Needed: the outer side wall of a crawler track frame, 120 a year.

Coordinates are x along the track, rearward, and height above the floor, in mm.
- Three rollers at x = -250, -14 and 222, height 232. Saddles welded inside this wall carry them; an M10 screw through the wall only keeps each axle in.
- The frame's roof, top face at 390, runs from x = -555 to 288 and is welded to the wall.
- The track's running face passes at heights 175 and 451. It rounds the idler at x = -517, height 313, on radius 138. The idler can retreat 30.
- Two guides for the idler's yoke, each 180 × 20 mm, are welded inside this wall, centred at x = -470, heights 272.5 and 353.5.
- The travel hub, 138 across, is centred at x = 455, height 313.
- The track tensioner's grease nipple points rearward at height 335 and ends at x = -60. It must be reachable behind a 124 × 62 cover, centred at (-50, 338), with two M6 screws 98 apart.
- Stones on the lower run need a way out.
- Worst load: 5.5 kN upward at one roller.

A flat plate does all of this, so it is laser-cut from 12 mm S355, then drilled and tapped. It spans x = -570 to 288 and heights 210 to 390, which puts its top flush with the roof for the weld.

Two tapered notches open the lower edge between the rollers, 138 mm wide at the foot, 80 mm at the head and 50 mm high. They let stones out sideways. Above a notch 130 mm of plate remains: 5.5 kN × 118 mm on 12 × 130 mm gives 19 MPa.

The front corners have a 15 mm radius. With the idler fully back, the lower one still clears the track's running face by about 12 mm.

The roller holes are plain 11 mm clearance, since the saddles take the load. A 70 × 46 mm window exposes the grease nipple, with a tapped M6 hole on each side for the cover. Ahead of the front roller the wall has no holes. Nothing fastens there, and the idler's lower guide would cover 8 mm of an 11 mm hole at (-442, 280).

The part in CadQuery (millimetres):

```python
"""Track outer plate."""

import cadquery as cq

CLEAR = {3: 3.2, 4: 4.5, 6: 6.6, 8: 9, 10: 11, 12: 13.5, 16: 17.5, 20: 22, 22: 22.5}
AXLE_Z = 313
RUN_R = 138
FRAME_T = 12
FRAME_FRONT = -570
FRAME_REAR = 288
FRAME_LOW = 210
FRAME_TOP = 390
ROLLER_YS = (-250, -14, 222)
ROLLER_R = 57
ROLLER_Z = AXLE_Z - RUN_R + ROLLER_R
NOTCH_FOOT, NOTCH_HEAD, NOTCH_TOP = 138, 80, 260
GREASE_COVER, GREASE_COVER_AT, GREASE_COVER_SCREWS = (124, 62), (-50, 338), 98


def row(gap, at=(0, 0)):
    """Two spots side by side."""
    return [(at[0] - gap / 2, at[1]), (at[0] + gap / 2, at[1])]


ROLLERS = [(y, ROLLER_Z) for y in ROLLER_YS]


def frame_edge():
    """The front and the notched lower edge of a track frame's plate."""
    gaps = [(a + b) / 2 for a, b in zip(ROLLER_YS, ROLLER_YS[1:])]
    notches = [corner for y in gaps for corner in ((y - NOTCH_FOOT / 2, FRAME_LOW), (y - NOTCH_HEAD / 2, NOTCH_TOP), (y + NOTCH_HEAD / 2, NOTCH_TOP), (y + NOTCH_FOOT / 2, FRAME_LOW))]
    return [(FRAME_FRONT, FRAME_TOP), (FRAME_FRONT, FRAME_LOW), *notches]


plate = (
    cq.Workplane("XY")
    .polyline([*frame_edge(), (FRAME_REAR, FRAME_LOW), (FRAME_REAR, FRAME_TOP)])
    .close()
    .extrude(FRAME_T)
)
plate = plate.edges("|Z").edges("not (<X or >Y)").fillet(10)
plate = plate.edges("|Z").edges("<X").fillet(15)

window = (
    cq.Workplane("XY")
    .center(*GREASE_COVER_AT)
    .rect(GREASE_COVER_SCREWS - 28, GREASE_COVER[1] - 16)
    .extrude(FRAME_T)
    .edges("|Z")
    .fillet(12)
)

result = (
    plate.cut(window)
    .faces(">Z")
    .workplane(origin=(0, 0, FRAME_T))
    .pushPoints(ROLLERS)
    .hole(CLEAR[10])
    .faces(">Z")
    .workplane(origin=(0, 0, FRAME_T))
    .pushPoints(row(GREASE_COVER_SCREWS, GREASE_COVER_AT))
    .hole(6)
)
```
